On the outside of a parts washer's steel end wall, 120 V wiring needs a splash-proof enclosure. Four M4 screws on a 110 x 40 mm pattern go through it and the wall into the pump's housing; the pattern's centre is the datum. The pump's lead arrives through a 60 x 34 mm window centred 8 mm higher, and an earth stud stands on the wall 18 mm below the datum. Between box and wall lies 3 mm foam that must be squeezed to 2 mm. Three bought parts snap into 2 mm panels: a rocker switch (cut-out 19.4 x 22 mm, 20 mm deep) facing the user in front, and to the rear a cord bushing (14 mm hole, 12.6 mm flats) and a fuse holder (12.8 mm hole, 12 mm flats, 35.5 mm deep). 4,000 a year.

Mains wiring calls for an insulating, flame-retardant box, so it is moulded in V0 ABS. The walls are 2 mm throughout, as the snap-in parts require.

The box is 84 x 60 mm and 42 mm deep, and its open side covers both window and stud. A 128 x 66 mm flange carries the screws outside the wiring room. Behind each screw a land, 9 mm in diameter and 2 mm high, seats on the wall. The screws can be tight while the foam stays at 2 mm.

The switch is in the front wall, 12 mm below the centre, with the cord opposite it. The fuse holder enters from the rear 14 mm above the centre, so it passes over the cord bushing. It ends about 28 mm short of the switch, which leaves room for the terminals. One slide in the mould forms the front cut-out and another the two rear ones.

A 4 mm wide notch at the flange, in the lower wall, drains any water that gets in.

The part in FreeCAD (millimetres):

```python
"""Switch box."""

import FreeCAD as App
import Part
from FreeCAD import Vector
from math import radians, tan

WALL, DRAFT, M4_HOLE = 2, 1, 4.5
BOX_W = 84
BOX_H = 60
BOX_D = 42
BOX_R = 5
BOX_FLANGE = (128, 66)
BOX_BOLTS = (110, 40, 2, 2)
LAND_D = 9
LAND_H = 2
BOX_PORT_Z = 23
SWITCH_CUT = (19.4, 22)
BUSH_HOLE = 14
BUSH_FLATS = 12.6
FUSE_HOLE = 12.8
FUSE_FLATS = 12
FUSE_Y = 14
SWITCH_Y = -12
WEEP_X, WEEP_W, WEEP_H = 20, 4, 3  # a drain in the box's lower wall


def rounded_outline(width, height, radius, z):
    x, y = width / 2 - radius, height / 2 - radius
    corners = ((x, y, 0), (-x, y, 90), (-x, -y, 180), (x, -y, 270))
    arcs = [
        Part.makeCircle(radius, Vector(cx, cy, z), Vector(0, 0, 1), angle, angle + 90)
        for cx, cy, angle in corners
    ]
    edges = []
    for arc, following in zip(arcs, arcs[1:] + arcs[:1]):
        start = arc.valueAt(arc.LastParameter)
        end = following.valueAt(following.FirstParameter)
        edges += [arc, Part.makeLine(start, end)]
    return Part.Wire(edges)


def drafted(width, height, radius, depth, draft=DRAFT):
    """A rounded block that narrows along +z."""
    inset = depth * tan(radians(draft))
    bottom = rounded_outline(width, height, radius, 0)
    top = rounded_outline(width - 2 * inset, height - 2 * inset, radius - inset, depth)
    return Part.makeLoft([bottom, top], True, True)


def fillet_top(shape, depth, radius):
    edges = [edge for edge in shape.Edges if edge.BoundBox.ZMin > depth - 0.01]
    return shape.makeFillet(radius, edges)


def centred_box(x, y, z):
    return Part.makeBox(x, y, z, Vector(-x / 2, -y / 2, -z / 2))


BOX_SIDE = BOX_W / 2 - BOX_PORT_Z * tan(radians(DRAFT))
SWITCH_PORT = App.Placement(
    Vector(-BOX_SIDE, SWITCH_Y, BOX_PORT_Z), App.Rotation(Vector(0, 1, 0), DRAFT)
)
FUSE_PORT, CORD_PORT = (
    App.Placement(Vector(BOX_SIDE, y, BOX_PORT_Z), App.Rotation(Vector(0, 1, 0), -DRAFT))
    for y in (FUSE_Y, SWITCH_Y)
)


def box_room():
    room = drafted(BOX_W - 2 * WALL, BOX_H - 2 * WALL, BOX_R - WALL, BOX_D - WALL)
    room = fillet_top(room, BOX_D - WALL, WALL / 2)
    weep = drafted(WEEP_W, 5 * WALL, WALL / 2, WEEP_H, 3 * DRAFT)
    weep.translate(Vector(WEEP_X, -BOX_H / 2, 0))
    return room.fuse(weep)


def box_ports():
    """Cut-outs for the rocker switch, and for the cord's strain relief bushing and the fuse holder."""
    switch = centred_box(3 * WALL, *SWITCH_CUT)
    switch.Placement = SWITCH_PORT
    ports = [switch]
    for port, hole, flats in ((CORD_PORT, BUSH_HOLE, BUSH_FLATS), (FUSE_PORT, FUSE_HOLE, FUSE_FLATS)):
        cutout = Part.makeCylinder(
            hole / 2, 3 * WALL, Vector(-1.5 * WALL, 0, 0), Vector(1, 0, 0)
        ).common(centred_box(4 * WALL, hole + 1, flats))
        cutout.Placement = port
        ports.append(cutout)
    return ports


box = (
    fillet_top(drafted(BOX_W, BOX_H, BOX_R, BOX_D), BOX_D, 1.5 * WALL)
    .fuse(drafted(*BOX_FLANGE, BOX_R, WALL))
    .cut(box_room())
)
for port in box_ports():
    box = box.cut(port)
box = box.removeSplitter()

step_x, step_y, count_x, count_y = BOX_BOLTS
lands = []
for i in range(count_x):
    for j in range(count_y):
        x = (i - (count_x - 1) / 2) * step_x
        y = (j - (count_y - 1) / 2) * step_y
        hole = Part.makeCylinder(M4_HOLE / 2, 2 * BOX_D, Vector(x, y, -BOX_D))
        land = Part.makeCylinder(LAND_D / 2, LAND_H, Vector(x, y, -LAND_H))
        box = box.cut(hole)
        lands.append(land.cut(hole))

result = box.multiFuse(lands)
Part.show(result)
```
